- The soft valve that drives a suction pool cleaner: flow shuts it and suction around it opens it, about six times a second, four hours a day.
- Datum: inlet face, heights along the axis.
- Seat: a cone, 37 mm across at 0 and 44 mm at 4 mm, around a 33 mm inlet.
- Housing: its end face stands at 6.1 mm, with a 39.6 mm bore that needs sealing over the next 13 mm. From about 57 mm it is 51 mm wide.
- Outlet: a rigid pipe, 28 mm outside, enters from 124 to 140 mm. A ring of 31.8 mm bore and 3.8 mm height at 130 mm keeps the grip.
- Passes 5 m³/h with 8 mm grit.
- A sound one stops a coin 20.5 × 2.8 mm.
- Changed by hand through the 39.6 mm bore. 30,000 a year, plus spares.

The nearer the sleeve is to shut at rest, the less the flow has to move it, so the waist is moulded flat with a 2.2 mm gap; the coin then works as a wear gauge. It opens to 20 mm for the grit.

Folding is what wears it. Each end of the slit is a keyhole of 1.5 mm radius, which spreads the bending, and a bead backs each fold. The walls are 2.4 mm of TPE, 35 Shore A. Fatigue life has to be tested.

At the inlet a conical lip, 7 mm high, stands 0.9 mm into the housing's end face and is squeezed by it. Three ridges, 42 mm across, seal in the bore. Seven lengthwise ribs on each flat side stiffen the outlet end against collapse. The cuff is 0.2 mm a side tighter than the pipe and has a groove for the ring.

It is injection moulded around two cores that meet at the waist; the soft part is stripped off them with air.

The part in build123d (millimetres):

```python
"""Diaphragm."""

import functools
import math
from build123d import *

DRAFT = 0.75                            # degrees, on walls
THROAT_R = 16.5
SLEEVE_L, SLEEVE_WALL, SLEEVE_R = 140, 2.4, 16.5
LIP_R, LIP_H, LIP_FACE_R, LIP_CONE_H = 22, 7, 18.5, 4
RIDGES, RIDGE_PITCH, RIDGE_R, VALLEY_R = 3, 4, 21, 18.6  # the housing's bore squeezes them by a sixth
PINCH_Z = 74
PINCH_GAP = 2.2
FOLD_R, FOLD_EDGE = 1.5, 21.5           # the slit ends in a keyhole, which spreads the bending of each fold
WAIST = [(20, 14, 13.8, 12), (32, 14.9, 12.2, 9), (46, 16.9, 7.8, 4.8), (60, 18.4, 3, 2.1), (PINCH_Z, 18.9, PINCH_GAP / 2, FOLD_R),
         (88, 18.2, 4, 2.6), (104, 16, 10.4, 6.8), (122, 14, 13.8, 12)]
RIBS, RIB_PITCH, RIB_T, RIB_FROM, RIB_R = 7, 4.2, 2, 84, 18.3
CUFF_Z, CUFF_R, CUFF_STRETCH = 121, 17.5, 0.2
RING_Z = 130
RING_H = 4
RING_T = 1.4
INNER_D = 28
INNER_GRIP = 16


def corners(points):
    """A face through (x, y) or (x, y, corner radius)."""
    area = sum(a[0] * b[1] - a[1] * b[0] for a, b in zip(points, points[1:] + points[:1]))
    with BuildSketch(mode=Mode.PRIVATE) as sketch:
        Polygon(*[p[:2] for p in (points if area > 0 else points[::-1])], align=None)
        for x, y, *radius in points:
            if radius and radius[0] > 0:
                fillet(sketch.vertices().sort_by_distance((x, y, 0))[0], radius[0])
    return sketch.sketch.face()


def turned(profile):
    """A body of revolution about Z through (r, z) or (r, z, corner radius)."""
    with BuildPart(mode=Mode.PRIVATE) as body:
        revolve(Plane.XZ * corners(profile), Axis.Z)
    return body.part


def drafted(face, half, angle=DRAFT):
    """A prism that narrows both ways from its face in XY; it widens if the angle is negative."""
    with BuildPart(mode=Mode.PRIVATE) as body:
        extrude(face, half, taper=angle)
        mirror(about=Plane.XY)
    return body.part


def oval(wide, thick, end_r):
    """Two round ends joined by tangent arcs, which are hollow where the middle is thinner than the ends."""
    centre = wide - end_r
    side_r = (centre ** 2 + thick ** 2 - end_r ** 2) / (2 * (thick - end_r))
    x, y = centre + end_r * centre / (side_r - end_r), end_r * (side_r - thick) / (side_r - end_r)
    with BuildSketch(mode=Mode.PRIVATE) as section:
        with BuildLine():
            for s in (1, -1):
                ThreePointArc((s * x, -s * y), (s * wide, 0), (s * x, s * y))
                ThreePointArc((s * x, s * y), (0, s * thick), (-s * x, s * y))
        make_face()
    return section.sketch


def waist(wall):
    """The bore, or the outside with this wall."""
    with BuildPart(mode=Mode.PRIVATE) as body:
        for z, wide, thick, fold_r in WAIST:
            with BuildSketch(Plane.XY.offset(z)):
                add(oval(wide + wall, thick + wall, fold_r + wall))
        loft()
    return body.part


def sleeve_passage():
    """The water's way through the diaphragm: a bell mouth, the flat waist, and the cuff's bore, which leads the inner pipe in."""
    bore, cuff_bore = SLEEVE_R - SLEEVE_WALL + 0.2, INNER_D / 2 - CUFF_STRETCH
    with BuildPart(mode=Mode.PRIVATE) as passage:
        add(waist(0))
        add(turned([(0, 0), (THROAT_R - 0.5, 0), (bore, LIP_H, 20), (bore, WAIST[0][0] + 0.5), (0, WAIST[0][0] + 0.5)]))
        add(turned([(0, CUFF_Z), (bore, CUFF_Z), (cuff_bore, SLEEVE_L - INNER_GRIP), (cuff_bore, SLEEVE_L - 2), (cuff_bore + 0.7, SLEEVE_L), (0, SLEEVE_L)]))
    return passage.part


@functools.cache
def make_diaphragm():
    ridges_end = LIP_H + RIDGES * RIDGE_PITCH
    ridges = [p for k in range(RIDGES) for p in ((VALLEY_R, LIP_H + (k + 0.15) * RIDGE_PITCH), (RIDGE_R + 0.4, LIP_H + (k + 0.6) * RIDGE_PITCH, 0.7))]
    with BuildPart() as ribs:
        for k in range(RIBS):
            x = (k - RIBS // 2) * RIB_PITCH
            high = math.sqrt(RIB_R ** 2 - x ** 2)
            with BuildSketch(Plane.YZ.offset(x)):
                add(corners([(side * y, z, r) for side in (1, -1) for y, z, r in
                             [(3, RIB_FROM, 0), (high, RIB_FROM + 14, 10), (high, CUFF_Z - 1, 0), (high - 3, CUFF_Z + 2.5, 0)][::side]]))
            extrude(amount=RIB_T / 2, both=True)
    with BuildPart() as sleeve:
        add(waist(SLEEVE_WALL))
        add(turned([(0, 0), (LIP_FACE_R, 0), (LIP_R, LIP_CONE_H, 1), (LIP_R, LIP_H), (VALLEY_R, LIP_H), *ridges, (VALLEY_R, ridges_end + 0.6),
                    (SLEEVE_R + 0.3, ridges_end + 2), (0, ridges_end + 2)]))
        add(turned([(0, CUFF_Z - 0.5), (CUFF_R - 0.6, CUFF_Z - 0.5), (CUFF_R, CUFF_Z + 1), (CUFF_R, RING_Z), (CUFF_R - RING_T, RING_Z), (CUFF_R - RING_T, RING_Z + RING_H),
                    (CUFF_R, RING_Z + RING_H), (CUFF_R - 0.4, SLEEVE_L, 1.5), (0, SLEEVE_L)]))
        add(ribs.part)
        # A bead along each fold of the waist
        bead = [(15, 36, 0), (FOLD_EDGE, 50, 20), (FOLD_EDGE, 98, 30), (15, 118, 0)]
        add(Plane.XZ * drafted(corners(bead + [(-x, z, r) for x, z, r in bead[::-1]]), 2.2, 20))
        add(sleeve_passage(), mode=Mode.SUBTRACT)
    return sleeve.part


result = make_diaphragm()
```
